Under the chin of a palm-sized quadcopter a white lamp shines forward, and it needs a window.

Measure y along the lamp's axis, negative toward the nose; mm. The body has a round seat, 5.34 in diameter, ending in a shoulder at y −31.6. Inside that shoulder the hole is 3.2. The lamp is 3 in diameter and its domed tip reaches y −33.2, past the shoulder. The skin round the seat slopes back toward the belly: the window's outer face should follow a plane that crosses the axis at y −36.1 and leans 38° from square to it.

The beam has to leave straight ahead in spite of that slope. Expect dust, knocks and indoor use. Quantity: 200,000 a year.

A solid plug with a raked face would act as a prism and bend the beam. So I make the lens hollow and end the hollow parallel to the outer face, with a 1 mm pane between them. Light passing through parallel faces keeps its direction.

The hollow is 3.5 mm wide at its mouth, which takes the 3 mm lamp with 0.25 mm all round, and it narrows by 1° for the mould's core. Its end clears the lamp's tip. Outside, the lens is 5.2 mm across at its back face, so it slides into the 5.34 mm seat and leaves a rim of 0.85 mm to rest on the shoulder. That fit is loose, with 0.07 mm all round at the shoulder and up to 0.13 mm at the front, so a thin ring of glue on the seat's wall holds the lens against knocks and keeps dust out. The round seat does not key it: it is turned until its face follows the skin before the glue sets.

It is injection moulded in PS and drawn along its axis, with the parting at the back face where no one sees it. A plain cylinder would drag along the mould for up to 6.5 mm, so the outside narrows by 0.5° from the back face forward, which takes 0.06 mm off each side at the front. Both faces of the pane are polished in the tool.

The part in CadQuery (millimetres):

```python
"""Nose lens. The lamp's axis runs along y at x = 0, z = 11.2; z points up from the ground the craft stands on."""

from math import cos, radians, sin, tan
import cadquery as cq

DRAFT, OUTER_DRAFT = 1.0, 0.5  # of the hollow and of the outside
LED_D = 3
NOSE_Z = 11.2
NOSE_LENS_D = 5.2
NOSE_SEAT_Y = -31.6
NOSE_FACE_Y, NOSE_RAKE, NOSE_PANE_T = -36.1, 38, 1.0


def nose_face(depth=0):
    """The nose lens's raked face, or a plane that depth behind it."""
    face = cq.Plane(
        origin=(0, NOSE_FACE_Y, NOSE_Z),
        xDir=(1, 0, 0),
        normal=(0, -cos(radians(NOSE_RAKE)), -sin(radians(NOSE_RAKE))),
    )
    return cq.Workplane(face).workplane(offset=-depth)


def raked_cone(radius, length, draft, depth=0):
    """A drafted cone from the seat forward, cut off at the nose face or that depth behind it."""
    cone = cq.Solid.makeCone(
        radius,
        radius - length * tan(radians(draft)),
        length,
        pnt=cq.Vector(0, NOSE_SEAT_Y, NOSE_Z),
        dir=cq.Vector(0, -1, 0),
    )
    return cq.Workplane(obj=cone).cut(nose_face(depth).rect(20, 20).extrude(20))


def lamp_room():
    """The nose lens's hollow. Its end is parallel to the face, so the beam leaves straight ahead."""
    return raked_cone(LED_D / 2 + 0.25, 8, DRAFT, NOSE_PANE_T)


def make_nose_lens():
    # The outside narrows from the back face forward, so that it leaves the mould
    return raked_cone(NOSE_LENS_D / 2, 9, OUTER_DRAFT).cut(lamp_room())


result = make_nose_lens()
```
